Children want to build toy bricks onto the side of a robot cube, so an adapter has to turn a cube face into a brick surface, 40,000 times a year. With the face's plane and centre as datum, the cube offers eight holes of 4.8 mm at (±4, ±12) and (±12, ±4) mm. They are 8 mm deep, taper 0.6° a side and have a 0.45 mm chamfer at the mouth, which clears a fillet at a peg's root, and a 30° catch step 6.8 mm down. The face is flat over 36.7 mm square. Bricks grip studs of nominally 4.8 mm on an 8 mm grid, which should line up with the holes. A model of 0.3 kg may hang 50 mm out from the face. The adapter should go on with at most 20 N, resist 25 N, and still come off with bare fingers.

At this volume a single ABS moulding with no assembly is cheapest, so studs and pegs share one plate.

The plate is 31.8 mm square, four brick pitches less 0.2 mm so that bricks beside it do not bind, and 2.4 mm thick. Sixteen studs stand at ±4 and ±12 mm, in line with the holes. They are 4.88 mm across, the extra 0.08 mm being the bricks' grip, and 1.8 mm high.

Stud and plate together would be 4.2 mm of solid plastic, which sinks as it cools. A 1.6 mm core goes 3 mm up under each stud and leaves 1.2 mm above it.

Four slotted pegs, 7.5 mm long, enter the holes at (±12, ±4). Beads on their prongs snap behind the steps. A 1 mm chamfer under the plate's edge lets a fingernail in to lift it off.

CAD program (build123d, mm):

```python
"""Brick adapter."""

import math
from functools import cache
from build123d import *

BRICK_PITCH = 8  # toy brick standard
HOLE_NEAR, HOLE_FAR = BRICK_PITCH / 2, 1.5 * BRICK_PITCH
HOLE_D = 4.8
PEG_D, PEG_L, PEG_TIP = HOLE_D - 0.1, 7.5, 0.2  # peg and hole taper alike, so the shank is guided all along
PEG_SLOT_W, PEG_SLOT_L = 1.5, 4.8
PEG_BORE, PEG_ROOT_R = 2.75, 0.4
BEAD_R, BEAD_AT, BEAD_LAND = 1.6, 7, 0.1  # a crescent at the tip of each prong
BEAD_TURN = 15  # away from the face's centre, so that shrinkage helps the bead out of the mould
CATCH, CATCH_PRELOAD, CATCH_ANGLE = 0.14, 0.04, 30
CATCH_SLOPE = math.tan(math.radians(CATCH_ANGLE))
STEP_DEPTH = BEAD_AT - (CATCH - CATCH_PRELOAD) / CATCH_SLOPE
HOLES = [(sx * u, sy * v) for u, v in ((HOLE_NEAR, HOLE_FAR), (HOLE_FAR, HOLE_NEAR)) for sx in (1, -1) for sy in (1, -1)]
DRAFT = 1
CORE_DRAFT = 0.6
SLOPE, CORE_SLOPE = math.tan(math.radians(DRAFT)), math.tan(math.radians(CORE_DRAFT))
ADAPTER_W, ADAPTER_R, ADAPTER_T, ADAPTER_CORE_D, ADAPTER_CORE_L = 4 * BRICK_PITCH - 0.2, 4, 2.4, 1.6, 3
ADAPTER_PEGS = [(x, y) for x, y in HOLES if abs(x) == HOLE_FAR]
NAIL_CHAMFER = 1
BRICK_STUD_D, BRICK_STUD_H = 4.88, 1.8  # toy brick standard: 4.8 and the clutch
UP = (Align.CENTER, Align.CENTER, Align.MIN)
DOWN = (Align.CENTER, Align.CENTER, Align.MAX)


def radial(points):
    """Places whose x points away from the face's centre, as every peg's slot does."""
    return [Pos(x, y) * Rot(0, 0, math.degrees(math.atan2(y, x))) for x, y in points]


def hole_r(depth):
    return HOLE_D / 2 - depth * CORE_SLOPE


@cache
def peg_slot():
    """The room between a peg's prongs. The mould draws its core, and the bore's, before the beads are stripped."""
    with BuildPart() as slot:
        with BuildSketch(Plane.YZ):
            with BuildLine():
                end, flare = PEG_SLOT_L - PEG_SLOT_W / 2 - PEG_L, PEG_SLOT_L * CORE_SLOPE
                sides = Polyline((PEG_SLOT_W / 2, end), (PEG_SLOT_W / 2 + flare, -PEG_L), (-PEG_SLOT_W / 2 - flare, -PEG_L), (-PEG_SLOT_W / 2, end))
                ThreePointArc(sides @ 1, (0, PEG_SLOT_L - PEG_L), sides @ 0)
            make_face()
        extrude(amount=PEG_D, both=True)
    return slot.part


@cache
def peg():
    """Hollow slotted peg that hangs from z = 0; the beads of its two prongs catch behind the step of a hole."""
    root, lean = PEG_D / 2, PEG_L * CORE_SLOPE
    ramp, crest = PEG_L - BEAD_AT - BEAD_LAND, hole_r(STEP_DEPTH) + CATCH
    with BuildPart() as bead:
        with BuildSketch(Plane.XZ):
            Polygon((0, 2 * ramp - BEAD_AT), (0, -PEG_L), (BEAD_R - ramp * CATCH_SLOPE, -PEG_L), (BEAD_R, ramp - PEG_L),
                    (BEAD_R, -BEAD_AT), (BEAD_R - 2 * ramp * CATCH_SLOPE, 2 * ramp - BEAD_AT), align=None)
        revolve(axis=Axis.Z)
    with BuildPart() as part:
        with BuildSketch(Plane.XZ):
            with BuildLine():
                wall = Polyline((root + PEG_ROOT_R, 0), (0, 0), (0, -PEG_L), (root - lean - PEG_TIP, -PEG_L),
                                (root - lean, PEG_TIP - PEG_L), (root, -PEG_ROOT_R))
                RadiusArc(wall @ 1, wall @ 0, PEG_ROOT_R)
            make_face()
        revolve(axis=Axis.Z)
        with Locations(*[Rot(0, 0, side * (90 - BEAD_TURN)) * Pos(crest - BEAD_R, 0) for side in (1, -1)]):
            add(bead.part)
        Cone(PEG_BORE / 2, PEG_BORE / 2 - lean, PEG_L, align=DOWN, mode=Mode.SUBTRACT)
        add(peg_slot(), mode=Mode.SUBTRACT)
    return part.part


with BuildPart() as adapter:
    with BuildSketch():
        RectangleRounded(ADAPTER_W, ADAPTER_W, ADAPTER_R)
    extrude(amount=ADAPTER_T)
    chamfer(adapter.edges().group_by(Axis.Z)[0], NAIL_CHAMFER)
    with Locations((0, 0, ADAPTER_T)), GridLocations(BRICK_PITCH, BRICK_PITCH, 4, 4):
        Cylinder(BRICK_STUD_D / 2, BRICK_STUD_H, align=UP)
    fillet(adapter.edges().group_by(Axis.Z)[-1], 0.2)
    with Locations(*radial(ADAPTER_PEGS)):
        add(peg())
    with GridLocations(BRICK_PITCH, BRICK_PITCH, 4, 4):
        Cone(ADAPTER_CORE_D / 2, ADAPTER_CORE_D / 2 - ADAPTER_CORE_L * SLOPE, ADAPTER_CORE_L, align=UP, mode=Mode.SUBTRACT)

result = adapter.part
```
